In a battery-powered trunk gripper, this block stands at one end of the box and carries a guide bar, a lead screw's bearing and the motor that drives the screw through two equal gears. Measured from the screw's axis, the 12 mm bar lies 23 mm forward and 8.5 mm up, the motor's axis 36 mm back, and the box floor 21 mm down; a shelf 12 mm high fills the floor from 27 mm forward. The bearing is 8 × 19 × 6 mm. The motor is 36 mm across, with a 22 mm pilot, four M3 threads on a 28 mm circle and an 8 mm shaft 20 mm long; it lies on the jaws' side, while its 13 mm long gear runs on the other side with 0.5 mm of clearance, its 18 mm hub, 7 mm long, toward the block. Gear force is 83 N at the motor's rated torque, and a slider stops against the inner face. The cover is 42 mm above the floor. A hundred are needed a year, for outdoor use.

The 36 mm between screw and motor sets the gears' mesh, so the seats for bar, bearing and motor are bored in one set-up in a block milled from 6061. The body is 8 mm thick: 6 mm seats the bearing, and a 2 mm lip with a 16 mm hole stops its outer ring.

Behind the bearing only a 5 mm flange remains, on the gear side. The motor's face therefore sits 3 mm deeper and its shaft stands out 15 mm, enough for the gear and its gap; through the full 8 mm only 12 mm would emerge. The front overhangs the shelf on a 45° slope, which leaves 4 mm of metal ahead of the bar. Two M4 threads and two 3 mm dowel holes in the foot fix the block to the floor. The bar's seat is blind, 6 mm deep.

The model, in FreeCAD:

```python
"""Drive block. The origin lies at the box's lower front edge, in the block's inner face: x runs back, y toward the gears and z up. The screw's axis is at x = 65, z = 24."""

import math
import FreeCAD as App
import Part
from FreeCAD import Vector

UP = Vector(0, 0, 1)
FAR, NEAR = Vector(0, 1, 0), Vector(0, -1, 0)


def polar(radius, angle, centre=(0, 0)):
    return centre[0] + radius * math.cos(math.radians(angle)), centre[1] + radius * math.sin(math.radians(angle))


PITCH = {2.5: 0.45, 3: 0.5, 4: 0.7, 5: 0.8, 10: 1.5, 12: 1.75}  # ISO metric coarse
CLEARANCE = {2.5: 2.9, 3: 3.4, 4: 4.5}
CORE_EXTRA = 2  # pitches of core hole beyond a blind thread
PILOT_UNDER, PILOT_EXTRA = 0.2, 0.6  # the drilled hole before a reamer: so much smaller and deeper
DOWEL_SLIP = 0.03
BEARING_PRESS = 0.01
CORNER_R = 5.5
SQUARE = (45, 135, 225, 315)
MODULE = 1.5
GRIP_TEETH = 24


def centres(a, b):
    return MODULE * (a + b) / 2


SMALL_BEARING = (8, 19, 6)
BAR_BUSH = (12, 14, 12)
PLANET_BOSS = 22  # centring boss diameter
PLANET_PCD = 28  # bolt circle
BOX_H = 48
BASE_H = 15
FLOOR = 3
SLIDER_TOP = 41.5
BAR_X = 42
BAR_Z = 32.5
BAR_SEAT = 6
GRIP_SCREW_X = 65
GRIP_Z = 24
GRIP_MOTOR_X = GRIP_SCREW_X + centres(GRIP_TEETH, GRIP_TEETH)
BLOCK_T, BLOCK_FLANGE_T, BLOCK_FRONT, BLOCK_FOOT, BLOCK_BACK, BLOCK_FLANGE_END = 8, 5, 32, 39, 79.5, 120
BLOCK_SCREW_X, BLOCK_DOWEL_X = (46, 76), (53, 69)


def block_holes(side):
    """An end block's origin lies in its inner face; side is 1 at the far end of the box and -1 at the near end."""
    way = Vector(0, side, 0)
    return [("bored", BAR_BUSH[1 - 1 + 1] if False else BAR_BUSH[1], BAR_SEAT, way, [Vector(BAR_X, 0, BAR_Z)])
            if False else ("bored", BAR_BUSH[0], BAR_SEAT, way, [Vector(BAR_X, 0, BAR_Z)]),
            ("bored", SMALL_BEARING[1] - BEARING_PRESS, SMALL_BEARING[2], way, [Vector(GRIP_SCREW_X, 0, GRIP_Z)]),
            ("milled", SMALL_BEARING[1] - 3, BLOCK_T, way, [Vector(GRIP_SCREW_X, 0, GRIP_Z)]),
            ("tapped", 4, 10.5, UP, [Vector(x, side * BLOCK_T / 2, FLOOR) for x in BLOCK_SCREW_X]),
            ("reamed", 3 + DOWEL_SLIP, 5.5, UP, [Vector(x, side * BLOCK_T / 2, FLOOR) for x in BLOCK_DOWEL_X])]


GRIP_MOTOR_SPOTS = [polar(PLANET_PCD / 2, angle, (GRIP_MOTOR_X, GRIP_Z)) for angle in SQUARE]
GRIP_MOTOR_SCREWS = ("drilled", CLEARANCE[3], BLOCK_FLANGE_T, NEAR, [Vector(x, BLOCK_T, z) for x, z in GRIP_MOTOR_SPOTS])
DRIVE_BLOCK_HOLES = [*block_holes(1), GRIP_MOTOR_SCREWS,
                     ("through bored", PLANET_BOSS + 0.1, BLOCK_FLANGE_T, FAR, [Vector(GRIP_MOTOR_X, BLOCK_T - BLOCK_FLANGE_T, GRIP_Z)])]


def lead_in(d):
    return 0.3 if d > 2.5 else 0.2


def drill(piece, *sets):
    """Cuts sets of holes into the piece."""
    for kind, d, depth, way, spots in sets:
        r = d / 2
        for spot in spots:
            piece = piece.cut(Part.makeCylinder(r, depth, spot, way))
            if kind in ("reamed", "bored", "through bored"):
                lead = lead_in(d)
                piece = piece.cut(Part.makeCone(r + lead, r - lead, 2 * lead, spot, way))
            if kind == "tapped":
                piece = piece.cut(Part.makeCylinder(r - PITCH[d] / 2, depth + CORE_EXTRA * PITCH[d], spot, way))
            if kind == "reamed":
                piece = piece.cut(Part.makeCylinder(r - PILOT_UNDER / 2, depth + PILOT_EXTRA, spot, way))
    return piece


knee = BASE_H + 2
points = [(BLOCK_FOOT, FLOOR), (BLOCK_FLANGE_END, FLOOR), (BLOCK_FLANGE_END, SLIDER_TOP), (BLOCK_FRONT, SLIDER_TOP),
          (BLOCK_FRONT, knee + BLOCK_FOOT - BLOCK_FRONT), (BLOCK_FOOT, knee)]
outline = Part.makePolygon([Vector(x, 0, z) for x, z in points + points[:1]])
block = Part.Face(outline).extrude(Vector(0, BLOCK_T, 0))
block = block.makeFillet(CORNER_R, [e for e in block.Edges if abs(e.CenterOfMass.z - knee) < 1])
block = block.cut(Part.makeBox(BLOCK_FLANGE_END, BLOCK_T - BLOCK_FLANGE_T, BOX_H, Vector(BLOCK_BACK, 0, 0)))
block = drill(block, *DRIVE_BLOCK_HOLES)

result = block.removeSplitter()
Part.show(result)
```
